- Holds one screw of a plastic side cover on a driverless truck. Each of the two covers has three such points.
- Datum: the screw's axis; z = 0 is the cover's inner face, and z runs outwards.
- The cover is 3.5 mm thick with a Ø8 hole. The screw is M6 x 10, put in from outside.
- The steel frame's edge lies 24 mm from the axis, along -y.
- A battery slides out past the lug. At the tightest of the places its side runs 11 mm from the axis, along x.
- Load: a person leaning on the cover, 300 N along the screw's axis.
- Indoors; one of the covers comes off for each battery change.
- 2,400 a year.

The screw enters from outside with nobody able to hold a nut behind, so the lug carries the M6 thread itself. That sets the thickness: 6 mm gives one diameter of thread, and the 10 mm screw reaches 6.5 mm behind the cover's inner face.

A flat piece of S235 is enough, laser-cut, tapped and welded to the frame by its straight end. It is 18 mm wide, so its edge stays 2 mm clear of the battery.

At the weld, 300 N x 24 mm bends a section of 18 x 6: 7,200 / 108 = 67 MPa, well under the steel's 235.

The free end runs 10 mm past the axis, which leaves 7 mm of metal beyond the thread. Its corners are rounded to 4 mm, as hands and the battery pass here.

The part in FreeCAD (millimetres):

```python
"""Cover lug."""

import FreeCAD as App
import Part
from FreeCAD import Vector

COVER_LUG_W, COVER_LUG_T, COVER_LUG_REACH = 18, 6, 24  # the battery slides out past the lugs


def make_cover_lug():
    """Built about the side cover's screw; the cover lies on z = 0, and the -y edge is welded to the frame."""
    side = COVER_LUG_W / 2
    lug = Part.makeBox(COVER_LUG_W, COVER_LUG_REACH + 10, COVER_LUG_T, Vector(-side, -COVER_LUG_REACH, -COVER_LUG_T))
    corners = [
        e for e in lug.Edges
        if e.BoundBox.ZLength > COVER_LUG_T / 2 and e.CenterOfMass.y > 0
    ]
    lug = lug.makeFillet(4, corners)
    hole = Part.makeCylinder(6 / 2, COVER_LUG_T + 2, Vector(0, 0, -COVER_LUG_T - 1))
    return lug.cut(hole)


result = make_cover_lug()
Part.show(result)
```
